Blocks slide down a shaft between a lower and an upper frame. Upright rods guide them in between, and leave the stack in view.

- The frames' facing sides must stand 160 mm apart. The rods set this distance, since the frames' own screws have play.
- Each frame has blind holes for the rods, 4 mm across and 8.5 mm deep.
- The holes' axes lie 3.1 mm outside the shaft's wall. The rod may come up to that wall but not into the shaft.
- Aluminium blocks of up to 0.2 kg, with 0.8 mm chamfers round top and bottom, rub past thousands of times a year. They must not catch, and no coating may wear off on them.
- The frames are pushed together over the rods by hand, and then screwed to a wall that keeps them there.
- Four per magazine, 600 a year.

The rod is both guide and spacer, so it gets a shoulder at each end. The body is 6 mm across and 160 mm long between the shoulders, which sets the frames' distance. With its axis 3.1 mm outside the shaft, its surface lies 0.1 mm behind the wall, or 0.025 to 0.175 mm with the pins' play, so a block passing from the upper frame to the rod meets no step that stands out. At the lower frame the edge does stand out by that much, and the block's 0.8 mm chamfer leads it over.

Stainless 303 is bought as bright 6 mm bar and turns well. It needs no coating that the blocks could rub off. Only the ends are machined.

Each end has a pin 3.85 mm across and 8 mm long. It has 0.15 mm of play in its 4 mm hole, so four rods enter a frame together by hand. The hole is 0.5 mm deeper than the pin, so the shoulder seats before the pin reaches the bottom. A 0.5 mm chamfer helps it in. No thread or glue is needed, because the frames trap the rod.

The model, in CadQuery:

```python
"""Magazine rod."""

import cadquery as cq

LEAD = 0.5
FRAME_T = 12
FRAME_Z = (40, 212)
MAGAZINE_ROD_D, PIN_D, PIN_L = 6, 4, 8
MAGAZINE_GAP = FRAME_Z[1] - FRAME_Z[0] - FRAME_T

PIN_PLAY = 0.15

r, pin, top = MAGAZINE_ROD_D / 2, (PIN_D - PIN_PLAY) / 2, MAGAZINE_GAP

result = (
    cq.Workplane("XY")
    .workplane(offset=-PIN_L)
    .circle(pin)
    .extrude(top + 2 * PIN_L)
    .faces("<Z or >Z")
    .chamfer(LEAD)
    .union(cq.Workplane("XY").circle(r).extrude(top))
)
```
